This plate joins the tops of the robot's two mast posts and carries everything in its head. Datum: midway between the posts; x across, y rearward.

- Posts: M8 threads at (±90, 0).
- Hood: M4 screws from below at (±118, −70) and (±118, 46). Inside, at this height, the hood leaves 133 to each side and reaches from y = −108 to 92, with well-rounded corners. A rib in it, 140 wide, has its face at y = 76.6; a blow on the stop button should pass through it into this plate.
- M3 screws from below: face camera (−103, −86) and (−83, −86); side cameras (±116, −34.5) and (±116, 10.5); radio (±30, 14).
- Depth camera brackets: M4 screws from above at (−42, −43) and (58, −43).
- A bundle of leads rises near (5, −42) through a grommet for a 50 mm hole.

The units weigh under 1 kg; a hand may push the head with 100 N. Thirty a year.

Nothing here is heavy, so the plate is sized by its screws and its edge. I laser-cut it from 4 mm 6061-T6: thick enough for nearly six turns of M4 thread, which the two camera brackets need because they are screwed from above. All other holes are plain.

The outline is 256 × 182 mm. Across, it stays 5 mm inside the hood on each side and still leaves at least 8 mm from the centres of the hood's screws to the edge. The rear edge lies at y = 76, only 0.6 from the hood's rib, so a blow on the stop button closes that gap and runs into the plate edge-on, where it is stiffest, and on into the posts. The corners have a 40 mm radius to follow the hood.

One 9 mm hole over each post takes its M8 screw, and so the plate ties the two tops together. The 50 mm hole for the leads sits between the camera brackets and breaks into no other hole.

CAD program (build123d, mm):

```python
"""Head plate."""

import functools
from build123d import *

BODY_ROWS = [(150, 224, -264, 266, 3.7), (175, 219, -259, 259, 3.7), (240, 206, -244, 239, 3.7), (320, 194, -217, 206, 3.8), (400, 186, -180, 161, 4.1), (460, 180, -151, 122, 4.5),
             (515, 176, -134, 101, 4.8), (590, 171, -128, 98, 5.2), (800, 158, -127, 97, 5.5), (1000, 149, -126, 96, 5.8), (1185, 143, -125, 95, 6), (1350, 140, -125, 95, 6)]
HEAD_FRONT, HEAD_REAR = BODY_ROWS[-1][2:4]
WINDOW_X = 8
EYE_X = -93
SIDE_WINDOW_Y = -12
HOOD_SCREWS = [(x, y) for x in (-118, 118) for y in (-70, 46)]
MAST_X = 90
HEAD_PLATE_T = 4
HEAD_PLATE = (256, 182, 40)
HEAD_WAY = (5, -42)
HEAD_WAY_D = 50
CAMERA_HOLES = 20
DEPTH_Y = -75
DEPTH_HOLES = 100
PERCH_SCREW = 32
SIDE_X = 116
SIDE_HOLES = 45
EYE_Y = -86
RADIO_Y = 14
RADIO_HOLES = 60
CLEAR = {3: 3.4, 4: 4.5, 5: 5.5, 6: 6.6, 8: 9}


def grid(wide, high, x=0.0, y=0.0):
    """The corners of a rectangle, or its two ends if one size is nought."""
    return [(x + u, y + v) for u in sorted({-wide / 2, wide / 2}) for v in sorted({-high / 2, high / 2})]


def punch(d, spots):
    with Locations(*spots):
        Circle(d / 2, mode=Mode.SUBTRACT)


MASTS = [(MAST_X, 0), (-MAST_X, 0)]
PERCH_SCREWS = grid(DEPTH_HOLES, 0, WINDOW_X, DEPTH_Y + PERCH_SCREW)
HEAD_UNIT_SCREWS = [*grid(CAMERA_HOLES, 0, EYE_X, EYE_Y), *grid(2 * SIDE_X, SIDE_HOLES, 0, SIDE_WINDOW_Y), *grid(RADIO_HOLES, 0, 0, RADIO_Y)]


@functools.cache
def make_head_plate():
    with BuildPart() as plate:
        with BuildSketch():
            with Locations((0, (HEAD_FRONT + HEAD_REAR) / 2)):
                RectangleRounded(*HEAD_PLATE)
            punch(HEAD_WAY_D, [HEAD_WAY])
            punch(CLEAR[8], MASTS)
            punch(CLEAR[4], HOOD_SCREWS)
            punch(CLEAR[3], HEAD_UNIT_SCREWS)
            punch(4, PERCH_SCREWS)
        extrude(amount=HEAD_PLATE_T)
    return plate.part


result = make_head_plate()
```
